- Catches a wheelchair that tips backwards, and rolls while it is still moving.
- Datum: the roller's axis, 77 mm above the floor when the chair stands level. At least 40 mm must stay free below the roller then.
- Runs on a fixed steel bush, 10 mm outside and 16.5 mm long, between a bar's side face and a washer.
- The bar is 30 mm deep and ends 14.5 mm past the axis, plug included. At the moment of contact it slopes 34 degrees down to the rear.
- Load: half of 142 kg shared by two rollers, 350 N each; for a moment one may take all 700 N.
- Wet, gritty floors; nobody will grease it.
- Yearly need: 2.

An ungreased roller that turns now and then needs no ball bearing. Acetal runs dry on steel and does not rust, so I turn the roller from rod and ream the bore.

The bore is 10.2 mm on the 10 mm bush, and the width 16 mm on its 16.5 mm length, so the screw clamps the bush and the roller stays free. With 700 N on about 15 mm of bore, the pressure is 700 / (10 x 15) = 4.7 MPa.

The bar settles the diameter. On contact its lower corner lies 14.5 x sin 34° + 15 x cos 34° = 20.5 mm below the axis. A 40 mm roller would let that corner scrape. At 50 mm the roller stands 4.5 mm proud of it and still leaves 52 mm free above a level floor. The rims have 3 mm chamfers, which also ease it over small edges when it rolls askew.

The model, in CadQuery:

```python
"""Anti-tip roller."""

import cadquery as cq

ROLLER_D = 50
ROLLER_W = 16

roller = (
    cq.Workplane("XY")
    .circle(ROLLER_D / 2)
    .circle(5.1)
    .extrude(ROLLER_W)
    .edges("%CIRCLE")
    .edges(cq.selectors.RadiusNthSelector(-1))
    .chamfer(3)
    .edges("%CIRCLE")
    .edges(cq.selectors.RadiusNthSelector(0))
    .chamfer(0.5)
)

result = roller
```
